A short fixed ladder on a machine's column leads up to a service ledge. Needed is the upright that holds the rungs at one side; the same piece should serve left and right.

Datum: the axis of the lower stay.
- Stays: two 30 x 30 mm steel bars stand out from the column, the second 665 mm above the first. Each ends in a flat face with an M8 thread, 20 mm deep.
- Rungs: four 30 x 30 mm steel tubes, welded to the stile's inner side at 5, 255, 505 and 755 mm.
- Load: a climber of 1,500 N, shared by two stiles, who also pulls away from the column with 500 N.
- The ladder must come off with ordinary tools, and no screw head may catch a hand or sleeve.
- 60 a year.

The rungs are 30 mm tube, so a stile of the same 30 x 30 x 2 mm S235 tube gives flush welds. It is sawn to 810 mm, which leaves 15 mm beyond the outer rungs.

At each stay the wall next to the bar has a 9 mm hole, and the opposite wall a 15 mm one. An M8 screw with its 13 mm head passes through the larger hole and bears inside the tube on the near wall. Tightening does not crush the tube, and no head stands out.

Both holes lie on the tube's middle, 25 and 690 mm from the lower end, so one piece serves either side.

For a pull midway between the stays, each stile takes 250 N: 250 x 665 / 4 = 42 N m, over a section modulus of about 1,820 mm³, or 23 MPa.

CAD program (build123d, mm):

```python
"""Ladder stile.

x runs up from its lower end, which lies 25 below the lower stay's axis; the stays meet its wall at -z.
LADDER_Z (the lower end) and STAY_Z (the stays' axes) are heights above the floor.
"""

import math
from build123d import *

CLEAR = {3: 3.4, 4: 4.5, 5: 5.5, 6: 6.6, 8: 9, 10: 11, 12: 13.5, 16: 17.5}
ACCESS = 15  # in the far wall of a tube, so that a screw's head bears on the near one
LIGHT_TUBE = (30, 30, 2)
LADDER_Z = 1190
LADDER_L = 810
STAY_Z = (1215, 1880)
X, Y, Z = Vector(1, 0, 0), Vector(0, 1, 0), Vector(0, 0, 1)
LOW = (Align.CENTER, Align.CENTER, Align.MIN)


def at(x=0, y=0, z=0, up=Z, along=None):
    """The place whose z axis points up and whose x axis points along."""
    return Plane((x, y, z), along or (Y if abs(up.X) > 0.9 else X), up).location


def polar(r, degrees):
    return r * math.cos(math.radians(degrees)), r * math.sin(math.radians(degrees))


def drill(d, points, depth, into=Z):
    with Locations(*[at(*p, into) for p in points]):
        Cylinder(d / 2, depth, align=LOW, mode=Mode.SUBTRACT)


def hollow_section(size, plane):
    w, h, wall = size
    with BuildSketch(plane) as section:
        RectangleRounded(w, h, 2 * wall)
        RectangleRounded(w - 2 * wall, h - 2 * wall, wall, mode=Mode.SUBTRACT)
    return section.sketch


def tube(size, length, start=0, end=0):
    """A hollow section along x from 0 to length; a mitre moves the cut by its tangent times y."""
    extrude(hollow_section(size, Plane.YZ.offset(-size[0])), amount=length + 2 * size[0])
    split(bisect_by=Plane((0, 0, 0), z_dir=polar(1, -start) + (0,)), keep=Keep.TOP)
    split(bisect_by=Plane((length, 0, 0), z_dir=polar(1, -end) + (0,)), keep=Keep.BOTTOM)


def bolt_ways(size, xs):
    """For M8 screws that are put in from +z."""
    drill(CLEAR[8], [(x, 0, -size[1] / 2) for x in xs], size[2])
    drill(ACCESS, [(x, 0, size[1] / 2) for x in xs], size[2], -Z)


with BuildPart() as piece:
    tube(LIGHT_TUBE, LADDER_L)
    bolt_ways(LIGHT_TUBE, [z - LADDER_Z for z in STAY_Z])

result = piece.part
```
